In a vertical axis, this part passes the thrust of a ball nut to the carriage.

What it meets, measured from the screw's axis:
- Ball nut: body 24 mm across and 30 mm long behind its flange. The flange has 4.5 mm holes for four M4 screws, at 45 degrees on a 32 mm circle.
- Carriage: a flat face 17 mm from the axis, in a channel 42 mm wide. Its four M3 screws come through on 16 mm along the axis and 33 mm across it.
- On the other side the axis base lies 21 mm away.

The screw's line and the carriage never agree exactly; up to 0.2 mm must be taken up at assembly, or the nut binds. Peak thrust is 537 N, in both directions. 200 a year, in lots of 10 to 40.

Binding is the main risk, so the nut doesn't locate in the block. The bore is 24.5 mm for a 24 mm nut. The nut can shift 0.25 mm any way, as far as its flange holes allow, and is tightened once it runs freely on the screw's line.

The block is 6061, milled to 27 x 40 x 34 mm. That leaves 1 mm beside it in the channel and 4 mm over the base. It is 3 mm shorter than the nut's body. The bore clears that body all round, so the flange alone bears on the block.

The thrust acts 17 mm from the carriage's face and tries to tip the block: 9.1 N m. Taken about the block's edge, the two far M3 screws hold about 200 N each, which M3 bears easily. Their threads are 9 mm deep, as aluminium wants, and pass the M4 threads with about 1.7 mm of metal between. The block is anodised.

The part in OpenSCAD (millimetres):

```openscad
// Z nut block, drawn lying down: x runs along the screw's axis and points up in the machine; the carriage is on the +z side.

$fn = 96;

PITCH = [[3, 0.5], [4, 0.7]];
LEAD_IN = 0.5;

// Z: 12 x 10 screw, 708 pair, 40 mm servo with brake
bolt = 4;
nut = 24;
nut_circle = 32;
length = 27;
width = 40;
below = 17;
above = 17;
hanger = 3;
hangers = [8, 16.5];  // half the spacing in x and y

NUT_FLOAT = 0.5;  // a ball nut finds its screw's line in the block, and is tightened there with the carriage at the fixed bearings
eps = 0.01;


// Four places that lie half[0] and half[1] to each side of the centre.
module grid(half) {
    for (x = [-half[0], half[0]], y = [-half[1], half[1]])
        translate([x, y, 0]) children();
}

// Four holes on a bolt circle, at 45 degrees.
module square_on(circle) {
    grid([circle / sqrt(8), circle / sqrt(8)]) children();
}

// A hole down from z = 0.
module drill(d, depth) {
    translate([0, 0, -depth]) cylinder(d = d, h = depth + eps);
}

// A seat or dowel hole with its lead-in.
module bore(d, depth, lead = LEAD_IN) {
    drill(d, depth);
    translate([0, 0, -lead])
        cylinder(r1 = d / 2, r2 = d / 2 + lead + eps, h = lead + eps);
}

// A blind thread, drilled three pitches deeper.
module tap(size, depth) {
    pitch = lookup(size, PITCH);
    drill(size, depth);
    drill(size - pitch, depth + 3 * pitch);
}

module nut_block() {
    difference() {
        translate([-length / 2, -width / 2, -below])
            cube([length, width, below + above]);

        translate([-length / 2, 0, 0]) rotate([0, -90, 0]) {
            bore(nut + NUT_FLOAT, length + eps);
            square_on(nut_circle) tap(bolt, 11);
        }

        translate([0, 0, above]) grid(hangers) tap(hanger, 9);
    }
}

nut_block();
```
